This board is the floor of a cupboard in the side bay of a bookcase. Heights count from the sill, depths from the back of the front frame.

- Two uprights stand 460 mm apart. Each has a level housing 5 mm deep, cut to suit the board's thickness, which puts the board's top 10 mm above the sill.
- The sill rail's back is at depth 0 and reaches up to the sill. The board is joined to it.
- The door closes with its back also at depth 0 and its foot 3 mm above the sill. It must not bind on the board.
- The back panel's face is at depth 422 mm.
- Load: two rows of books at 61 kg per metre together, 276 N in all, with no more than 5 mm of sag after years.
- Heated rooms, 35 to 65 % humidity.
- 120 a year.

The board must carry books and also stay clear of a door that shuts in the plane of its front edge. I make it from edge-glued pine, 470 × 422 × 18 mm, with the grain along the 470, so 5 mm at each end fills the housings. With E = 8000 N/mm² it sags 5 × 0.6 × 460⁴ / (384 × 8000 × 205,000) = 0.21 mm, far inside the limit even when creep doubles it.

The top 10 mm of the front edge stands above the sill, where the door's back comes. A rebate 1.5 mm deep along that height keeps the door clear. The lower 8 mm stays at full depth and is glued to the sill rail. The board is sawn to size and rebated on a router, with no other machining.

The part in CadQuery (millimetres):

```python
"""Wing board. Its edge is rebated above the sill, so that the doors don't bind on it beside their hinges."""

import cadquery as cq

WING_WIDTH = 480
WING_DEPTH = 450
UPRIGHT = 20
BOARD = 18
HOUSING = 5
PLY = 6
FRAME = 22
SHUT_LAP, DOOR_PLAY = 10, 1.5  # the floor reaches so far above the sill, and stays so far clear of the door's back

clear = WING_WIDTH - UPRIGHT
board_long, board_deep = clear + 2 * HOUSING, WING_DEPTH - FRAME - PLY


def make_board(thick=BOARD):
    """A housed board, with the back of the face frame at y = 0 and its underside, 8 mm below the sill, at z = 0."""
    return cq.Workplane("XY").box(board_long, board_deep, thick, centered=(True, False, False))


rebate = (
    cq.Workplane("XY", origin=(0, 0, BOARD - SHUT_LAP))
    .box(board_long, DOOR_PLAY, SHUT_LAP, centered=(True, False, False))
)
floor = make_board().cut(rebate)

result = floor
```
